Over the motor end of a horizontal screw axis lies a cover that has to come off by itself for service. Heights are from its support plane, lengths from the axis's middle, widths from the screw. It rests on an end bracket, whose outer face is at -572.8 mm and which has an M4 thread at -513 mm, 35 mm to the rear. A splice plate, from -444 to -245 mm, has M3 threads at -436, -396 and -356 mm, 43 mm to the rear. The fixed cover, 122 mm wide, continues from -304.5 mm. A moving mast straddles all this: its guards pass 7 mm above the plane, its uprights 67 mm from the screw, and its saddle 13 mm below. Cleanroom, 40 a year.

Only 7 mm is free above and 13 mm below, so the lid is thin folded sheet: 1.52 mm steel, laser-cut, bent and powder coated. A button-head M4 adds 2.2 mm, which leaves 3.3 mm under the passing guards.

It repeats the fixed cover's section, 122 mm wide, so the two run on as one surface and stay 6 mm clear of the uprights. Lips bent down to an overall height of 10 mm stiffen the long edges and still pass 4.5 mm over the saddle.

The lid is 267 mm long and ends 1 mm short of the fixed cover, so it lifts straight up without catching. One M4 screw holds it to the end bracket and three M3 screws to the splice plate, which carries the joint across the span. Four slots, 42 x 2.5 mm, lie near its edges.

The model, in CadQuery:

```python
"""Coupling lid. The cover's left end, which lifts off by itself over motor and coupling."""

import cadquery as cq

GAUGE_16 = 1.52
PLATE_5 = 4.76
CLEAR = {3: 3.4, 4: 4.5, 5: 5.5, 6: 6.6, 8: 9, 16: 17}
BED_L = 1136
COVER_W = 122
COVER_LIP = 10
COVER_SCREW_X = 513
COVER_SCREW_Y = 35
LID_SEAM, LID_GAP, LID_SCREWS = -305, 1, [(x, 43) for x in (-436, -396, -356)]
LID_SLOT, LID_SLOTS = (42, 2.5), [(x, s * 51) for x in (-472, -332) for s in (-1, 1)]

COVER_HOLES = [(s * COVER_SCREW_X, COVER_SCREW_Y) for s in (-1, 1)]


def cover_length(xs):
    """Sheet bent down along both sides at an inside radius of one thickness, drawn along x."""
    t, length = GAUGE_16, xs[1] - xs[0]
    base = cq.Workplane("XY", origin=(xs[0], 0, t - COVER_LIP))
    outside = (
        base.box(length, COVER_W, COVER_LIP, centered=(False, True, False))
        .edges("|X and >Z")
        .fillet(2 * t)
    )
    inside = (
        base.box(length, COVER_W - 2 * t, COVER_LIP - t, centered=(False, True, False))
        .edges("|X and >Z")
        .fillet(t)
    )
    return outside.cut(inside)


cover_screw = cq.Workplane("XY").pushPoints(COVER_HOLES[:1]).circle(CLEAR[4] / 2).extrude(GAUGE_16)
lid_screws = cq.Workplane("XY").pushPoints(LID_SCREWS).circle(CLEAR[3] / 2).extrude(GAUGE_16)
slots = (
    cq.Workplane("XY")
    .pushPoints(LID_SLOTS)
    .box(*LID_SLOT, GAUGE_16, centered=(True, True, False))
    .edges("|Z")
    .fillet(1)
)

lid = (
    cover_length((-BED_L / 2 - PLATE_5, LID_SEAM - LID_GAP / 2))
    .cut(cover_screw)
    .cut(lid_screws)
    .cut(slots)
)

result = lid
```
